A hand lever moves a pair of copper switch blades, and two of these pins, 16 mm apart, join the three for good. Please design the pin.

Measure from the mid-plane of the lever, which is 4 mm thick with 8 mm holes. A 4 mm blade lies on each side, with a 6 mm hole countersunk at 90° to 7.5 mm on its outer face. The left blade's inner face must stay fixed at 3 mm. The right blade has to slide, because the pair closes over a fixed contact that may be 5.6 to 6.1 mm thick. Off that contact, the pins must keep the blades 5.6 mm apart.

The worst case is a 343 N haul on the handle, 177 mm from the middle of the pin pair. That puts 4.0 kN across one pin, shared between both blades. The switch is used in a dry indoor cabinet. Yearly need: 30,000.

One blade must be tight and the other free, so the pin's two ends differ. It is cold headed from soft C10C steel, which can be upset again at assembly without cracking, and zinc plated. One collar is made in the heading die. The other can only be formed once the pin is through the lever.

An 8 mm barrel fills the lever's hole between two 10 mm collars. The left collar is 1 mm thick and sets its blade at 3 mm; that end is riveted to fill the 6 mm hole. The right collar is only 0.6 mm thick, so it stops the loose blade at a 5.6 mm gap. On that side the shank stays at 5.9 mm and the head is set 0.1 mm beyond the blade's place on a 6 mm contact. The blade can therefore slide 0.5 mm, which covers 5.6 to 6.1.

Both heads flare to 7.5 mm in the countersinks. Half of 4.0 kN on the 5.9 mm shank gives 2,000 / 27.3 = 73 MPa in shear, well within this steel. But the tight left end bears first, and can carry nearly all of the load until the right blade's 0.1 mm of play in its hole is taken up: 4,000 / 28.3 = 141 MPa. That is about where soft C10C starts to yield in shear, yet below the 200 MPa or so that breaks it. The left end may give slightly before the right one helps, but the pin holds.

The part in CadQuery (millimetres):

```python
"""Lever pin. As set: upset in the lever between two collars, riveted tight in the left blade and flared loosely over the right one."""

import cadquery as cq

TONGUE_T = 6
BLADE_T = 4
FREE_GAP = TONGUE_T - 0.4  # the pins' collars hold the open blades this far apart
PIN_HOLE = 6
PIN_HEAD = 7.5
PIN_DIMPLE = 1
PIN_D, PIN_BARREL, PIN_COLLAR = PIN_HOLE - 0.1, 8, 10
PIN_LIFT = 0.1  # play of the floating blade under the pins' heads
KNIFE_X = TONGUE_T / 2 + BLADE_T
LEVER_T = 4


def pin_profile(left, right):
    """Half the section of a pin, from its two halves, each given from the middle outward."""
    return [(r, -z) for r, z in reversed(left)] + right


def revolved_pin(profile):
    return cq.Workplane("XZ").polyline(profile).close().revolve(360, (0, 0), (0, 1))


def half(collar, d, end):
    return [(PIN_BARREL / 2, LEVER_T / 2), (PIN_COLLAR / 2, LEVER_T / 2), (PIN_COLLAR / 2, collar), (d / 2, collar),
            (d / 2, end - (PIN_HEAD - d) / 2), (PIN_HEAD / 2, end), (PIN_DIMPLE, end), (0, end - PIN_DIMPLE)]


result = revolved_pin(pin_profile(half(TONGUE_T / 2, PIN_HOLE, KNIFE_X), half(FREE_GAP - TONGUE_T / 2, PIN_D, KNIFE_X + PIN_LIFT)))
```
